- Turns with a motor shaft and bends a thin ball bearing to an oval, which drives a miniature strain wave gear.
- Depths count down from the motor adapter's face.
- Shaft: 2.3 mm diameter, 0 to 5 mm deep. The customer fixes it with hand tools, outside the gear.
- Bearing: 5.4 mm bore, from 0 to 2 mm deep. Its inner race is 0.15 mm thick; the outer race must not be touched.
- The gear's wall must move 0.09 mm out and in. The bearing's play of 0.006 mm and a fit of 0.004 mm, both on diameter, come off that.
- Room below the bearing: a 7.2 mm bore that bends inward by up to 0.07 mm; the link's face is 6.3 mm deep.
- Up to 10,000 rpm and 8.3 mN m, before losses.
- The shop grinds only rounds. 1,500 a year.

Half of each play is lost on the long axis, so the cam's own wave is 0.09 + 0.003 + 0.002 = 0.095 mm. That makes the oval 5.59 x 5.21 mm. Its girth matches a 5.402 mm circle, 0.002 over the race's bore, which stretches the race by 210,000 × 0.002 / 5.4 = 78 MPa.

Under the oval, a 5.8 mm shoulder, 0.3 high, stops the inner race and stays clear of the outer one. Below that, a 6.5 mm hub, 3.2 tall, leaves about 0.3 mm to the bent wall. It is tapped for two M1.6 set screws, 30° and 150° from the long axis, which press the shaft against the bore. They need 4.7 mm of shaft, and 5 is there.

The material is tempered 42CrMo4 bar, turned. The oval can't be ground here, so it is milled in the same holding as the reamed 2.3 mm bore, which keeps the two concentric. Finished cams are sorted by girth to the bearings.

CAD program (build123d, mm):

```python
"""Cam. Heights count up from the link's face, z = 0; the motor adapter's face is at TOP, z = 6.3."""

import math
from build123d import *

RIM_H = 0.8
HOUSING_H = 3.5
STEP_H = 0.4
FLANGE_H = 1.6
HOUSING_TOP = RIM_H + HOUSING_H
RING_TOP = HOUSING_TOP + STEP_H
TOP = RING_TOP + FLANGE_H
EDGE = 0.1  # edge breaks and lead-ins
BOLT_D = 1.6
WAVE = 0.09  # how far the cam bends the wall out and in, at the balls: 0.7 module, as low ratios have it
CAM_D = 5.4  # mean of the long and the short axis
CAM_TIGHT = 0.002  # 80 MPa of stretch in the inner race; cams are sorted by their girth to the bearings' bores
INPUT_BORE = 2.3  # H7, for the 2.3 mm shaft of small DC motors
INPUT_SINK_D = 2.6
BEARING_W = 2  # reaches down to the teeth's lower ends
BEARING_PLAY = 0.006  # on diameter, as fitted
RACE_PLAY = 0.004  # off the outer race's diameter
RACE_WAVE = WAVE + RACE_PLAY / 2  # each play closes on the long axis
CAM_WAVE = RACE_WAVE + BEARING_PLAY / 2
BEARING_Z = TOP - BEARING_W
SHOULDER_D = 5.8  # under the inner race only
SHOULDER_H = 0.3
HUB_D = 6.5
HUB_H = 3.2
HUB_TOP = BEARING_Z - SHOULDER_H
SET_SCREW_ANGLES = (30, 150)  # from the long axis: they press the shaft against the bore
SET_SCREW_Z = HUB_TOP - HUB_H / 2
STANDING = (Align.CENTER, Align.CENTER, Align.MIN)
HANGING = (Align.CENTER, Align.CENTER, Align.MAX)


def polar(r, angle):
    return r * math.cos(math.radians(angle)), r * math.sin(math.radians(angle))


def semi_axes(d, wave=CAM_WAVE):
    """A circle of diameter d, bent out and in by the wave, keeps its girth."""
    mean = d / 2 - wave**2 / (2 * d)
    return mean + wave, mean - wave


def oval(d, wave=CAM_WAVE):
    """That circle as the cam bends it, long axis on x."""
    with BuildSketch(mode=Mode.PRIVATE) as sketch:
        Ellipse(*semi_axes(d, wave))
    return sketch.sketch


lobe = oval(CAM_D + CAM_TIGHT)
with BuildPart() as cam:
    # Hub and the bearing's shoulder
    with Locations((0, 0, HUB_TOP)):
        Cylinder(HUB_D / 2, HUB_H, align=HANGING)
        chamfer(cam.edges().filter_by(GeomType.CIRCLE), EDGE)
        Cylinder(SHOULDER_D / 2, SHOULDER_H, align=STANDING)
    with BuildSketch(Plane.XY.offset(BEARING_Z)):
        add(lobe)
    extrude(amount=BEARING_W)
    chamfer(cam.edges().group_by(Axis.Z)[-1], EDGE)
    with Locations((0, 0, TOP)):
        CounterSinkHole(INPUT_BORE / 2, INPUT_SINK_D / 2, counter_sink_angle=90)
    # Tapped for the set screws
    with Locations(*[Plane((0, 0, SET_SCREW_Z), z_dir=(*polar(1, angle), 0)) for angle in SET_SCREW_ANGLES]):
        Cylinder(BOLT_D / 2, HUB_D, align=STANDING, mode=Mode.SUBTRACT)

result = cam.part
```
